Holds the servo of a tray slide in line with its ball screw, and lets two cables past. Datum: the slide's middle line, at the top of its bed.
- Servo: axis at x 40, height 18; 30 mm pilot, two M4 screws opposite each other on a 46 mm circle. The servo may be turned about its axis.
- Bed: cross groove 10 mm wide and 1.5 mm deep; M4 screws from below at x −55, 10 and 60; a 6 mm dowel standing 6 mm above the groove's floor at x −24.
- Cables, 6 and 5 mm across, cross at x −30 and −50, height 24, each in a push-in grommet made for a 10 mm hole in a 3 mm panel.
- Torque: a slip coupling limits it to 0.12 N m in service.
- Room: guards at x ±74, table underside at 47.6.
- Four a year.

The torque is tiny, so alignment and room for holes shape this stand. It is milled from 12 mm aluminium 6061 plate in three set-ups, 136 mm wide and 38 mm high above the bed. Rolled plate varies by some tenths of a millimetre, too much for the groove, so both faces are milled to bring it to 10 mm. Groove and dowel place it, and a 30.03 mm bore centres the servo on the screw's axis.

With the servo's screws at the usual 45°, the lower hole would come within 1.2 mm of the foot's underside and the upper within 1.7 mm of the top edge. Turning the servo by 20° brings them to heights of 8.3 and 27.7 mm, well inside the plate.

The grommets snap only into a 3 mm panel. Around each 10 mm cable hole the plate is therefore sunk from both faces, 16 mm across, until a 3 mm web is left.

The model, in CadQuery:

```python
"""Motor stand."""

import cadquery as cq

PITCH = {3: 0.5, 4: 0.7, 5: 0.8, 6: 1, 8: 1.25, 10: 1.5}
DEEP_THREAD = 12
DOWEL = (6, 16)

FOOT_FIT = DOWEL[0] + 0.02
SERVO = {60: dict(flange=7, pcd=70, pilot=50, step=3, shaft=14, length=30), 40: dict(flange=5, pcd=46, pilot=30, step=2.5, shaft=8, length=25)}


def tapped(body, size, face, depth, at):
    """Blind threads from a face that looks down, with the tap drill's run-out under them."""
    pitch = PITCH[size]
    drill = round(size - pitch + 0.01, 1)
    return (
        body.copyWorkplane(cq.Workplane("XY", origin=(0, 0, face)))
        .pushPoints(at)
        .circle(size / 2)
        .cutBlind(depth)
        .pushPoints(at)
        .circle(drill / 2)
        .cutBlind(depth + 2 * pitch)
    )


BED_GROOVE = 1.5
END_DOWEL = -24
END_DOWEL_DEPTH = 7
END_FEET = (-55, 10, 60)
SCREW_X = 40
SCREW_Z = 18
SLIDE_WAYS, WAY_GROMMET, WAY_WEB, WAY_SINK = [(-30, 24), (-50, 24)], (10, 7, 14), 3, 16
STAND_T, STAND_HALF, STAND_H = 10, 68, 38
STAND_SEAT = SERVO[40]["pilot"] + 0.03


def block_foot(body):
    """Screws and dowel of a block that stands across the bed."""
    body = tapped(body, 4, -BED_GROOVE, DEEP_THREAD, [(x, 0) for x in END_FEET])
    return (
        body.copyWorkplane(cq.Workplane("XY", origin=(0, 0, -BED_GROOVE)))
        .pushPoints([(END_DOWEL, 0)])
        .circle(FOOT_FIT / 2)
        .cutBlind(END_DOWEL_DEPTH)
    )


STAND_MOTOR_TURN = -20

half = STAND_T / 2
sink_depth = half - WAY_WEB / 2

stand = (
    cq.Workplane("XY", origin=(0, 0, -BED_GROOVE))
    .box(2 * STAND_HALF, STAND_T, STAND_H + BED_GROOVE, centered=(True, True, False))
    # front face, the servo's side
    .copyWorkplane(cq.Workplane("XZ", origin=(0, -half, 0)))
    .pushPoints(SLIDE_WAYS)
    .cboreHole(WAY_GROMMET[0], WAY_SINK, sink_depth)
    .center(SCREW_X, SCREW_Z)
    .hole(STAND_SEAT)
    .polarArray(SERVO[40]["pcd"] / 2, 45 + STAND_MOTOR_TURN, 360, 2)
    .hole(4)
    # sinks in the back face
    .copyWorkplane(cq.Workplane("XZ", origin=(0, half, 0)))
    .pushPoints(SLIDE_WAYS)
    .circle(WAY_SINK / 2)
    .cutBlind(sink_depth)
)
stand = block_foot(stand)

result = stand
```
